A sheathed cable, 4 mm thick with six cores, leaves a lamp's swinging head through a hole of 6.4 mm in its plastic back, which is 1.8 mm thick. When the head folds, the back comes to lie against the lamp's body. Only a recess is free there, 5.8 mm deep from the back's outer face, and its nearest side wall is 8 mm from the hole's centre. The cable must therefore turn and run along the back, away from that wall.

Design what holds the cable in the hole. It has to seal against water jets, take the pull and bending as the head swings through 135°, and go in from outside by hand, with the cable already on it. Outdoors, -10 to 40 °C. We'll need 100,000 a year.

A 4 mm cable would need a wide loop to turn by itself, and there are only 5.8 mm. So the bend is fixed once, in an elbow of TPE moulded on the cable. The cable lies bent in the mould's parting face, its middle on a 2.5 mm radius, and the plastic seals and grips it all round.

The cable then runs 2.8 mm above the back. With 2 mm of cable and 0.7 mm of cover above that, the elbow is 5.5 mm high and leaves 0.3 mm in the recess. A sleeve with a 0.65 mm wall follows the cable to 9 mm from the hole's centre, so the flexing starts beyond the bend.

The neck is 6.7 mm across in the 6.4 mm hole, tight enough to seal. Inside, a tapered lip of 8 mm snaps behind the back; outside, a 9 mm collar stops it. TPE is soft enough for the lip to be pushed through by hand.

The part in CadQuery (millimetres):

```python
"""Grommet."""

import cadquery as cq

CABLE_D = 4
GROMMET_HOLE = 6.4
GROMMET_LIP = 0.8
ELBOW_H = 2.8
ELBOW_L = 9
BACK_T = 1.8


def cable_elbow():
    """The cable where the grommet is moulded on it."""
    bend = CABLE_D / 2 + 0.5
    path = (
        cq.Workplane("XY")
        .moveTo(0, ELBOW_L)
        .lineTo(0, -ELBOW_H + bend)
        .tangentArcPoint((bend, -ELBOW_H), relative=False)
        .lineTo(2 * ELBOW_L, -ELBOW_H)
    )
    return cq.Workplane("XZ", origin=(0, ELBOW_L, 0)).circle(CABLE_D / 2).sweep(path)


neck, lip, cap, top = GROMMET_HOLE / 2 + 0.15, GROMMET_HOLE / 2 + 0.8, GROMMET_HOLE / 2 + 0.3, -ELBOW_H - CABLE_D / 2 - 0.7
grommet = (
    cq.Workplane("XY")
    .polyline([
        (0, top), (cap - 0.5, top), (cap, top + 0.5), (cap, -GROMMET_LIP), (lip + 0.5, -GROMMET_LIP), (lip + 0.5, 0), (neck, 0),
        (neck, BACK_T), (lip, BACK_T), (lip, BACK_T + 0.4), (neck - 0.3, BACK_T + 1.4), (0, BACK_T + 1.4),
    ])
    .close()
    .revolve(360, (0, 0, 0), (0, 1, 0))
)
sleeve = cq.Workplane("YZ", origin=(0, -ELBOW_H, 0)).circle(CABLE_D / 2 + 0.65).extrude(ELBOW_L)

result = grommet.union(sleeve).cut(cable_elbow())
```
